A pool cleaning robot sucks water up through a spout in its chassis into a lift-out filter basket. This part seals the joint between them, so that no water passes the filter.

- Spout: opening 130 x 24 mm with 4 mm inside corners, and a flat rim 2.5 mm wide.
- Basket: flat underside with an opening of the same size, straight above.
- Gap from rim to basket: 3.0 mm with the basket seated, up to 3.6 mm when it has risen against its lid.
- The basket is lifted out and dropped in by hand at every emptying; the part stays on the spout.
- Room: the basket's recess leaves 73 mm to each side of the opening's middle lengthwise, and 17 mm across on the tighter side. On the other side the heads of the inlet flap's four plugs hang 3 mm down from the basket's underside; they are 5.2 mm across and centred 19 mm from the opening's middle.
- Chlorinated water, slight suction.
- 20,000 a year.

The seal has to follow a gap that varies by 0.6 mm, under no more force than the basket's lid gives. Soft closed-cell foam does that and takes up no water. At 5 mm thick it is squeezed by 2 mm with the basket seated and still by 1.4 mm with the basket risen.

The ring is 5 mm wide, twice the rim, so that it still covers the rim if it is stuck on a little askew. It measures 139 x 33 mm outside and 129 x 23 mm inside. It thus stands only 0.5 mm into the water's way and 2 mm past the rim's outside. Its long edges lie 16.5 mm from the opening's middle, within the 17 mm on the tighter side. On the other side the plug heads reach to 16.4 mm and press 0.1 mm into the ring's edge; the soft foam gives way, and they stay 1.9 mm clear of the rim, where the ring seals.

It is a flat ring of constant thickness, so a steel-rule die cuts it from self-adhesive sheet. The adhesive holds it on the spout while the basket comes and goes.

The model, in FreeCAD:

```python
"""Inlet gasket. z = 0 lies on the spout's rim, z up; the opening's middle is at x = 0, y = 49."""

import math
import FreeCAD as App
import Part
from FreeCAD import Vector

INLET = (-65, 65, 37, 61, 4, 4)
GASKET_T, GASKET_W, GASKET_OUT = 5, 5, 4.5


def polar(r, degrees):
    return r * math.cos(math.radians(degrees)), r * math.sin(math.radians(degrees))


def inset(shape, by):
    x0, x1, y0, y1, r0, r1 = shape
    return x0 + by, x1 - by, y0 + by, y1 - by, max(r0 - by, 1), max(r1 - by, 1)


def outline(shape, z=0):
    """A rounded outline at height z."""
    x0, x1, y0, y1, r0, r1 = shape
    corners = [(x1 - r0, y0 + r0, r0, -90), (x1 - r1, y1 - r1, r1, 0), (x0 + r1, y1 - r1, r1, 90), (x0 + r0, y0 + r0, r0, 180)]
    arcs = [[Vector(x, y, z) + Vector(*polar(r, a + k * 45), 0) for k in range(3)] for x, y, r, a in corners]
    edges = []
    for a, b in zip(arcs, arcs[1:] + arcs[:1]):
        edges += [Part.Arc(*a).toShape(), Part.LineSegment(a[2], b[0]).toShape()]
    return Part.Wire(edges)


def slab(shape, z0, z1):
    return Part.Face(outline(shape, z0)).extrude(Vector(0, 0, z1 - z0))


# Soft closed-cell foam, stuck on the intake's spout; it stays squeezed when the basket has risen by the play of lid and latch
gasket = slab(inset(INLET, -GASKET_OUT), 0, GASKET_T)
gasket = gasket.cut(slab(inset(INLET, GASKET_W - GASKET_OUT), -1, GASKET_T + 1))

result = gasket
Part.show(result)
```
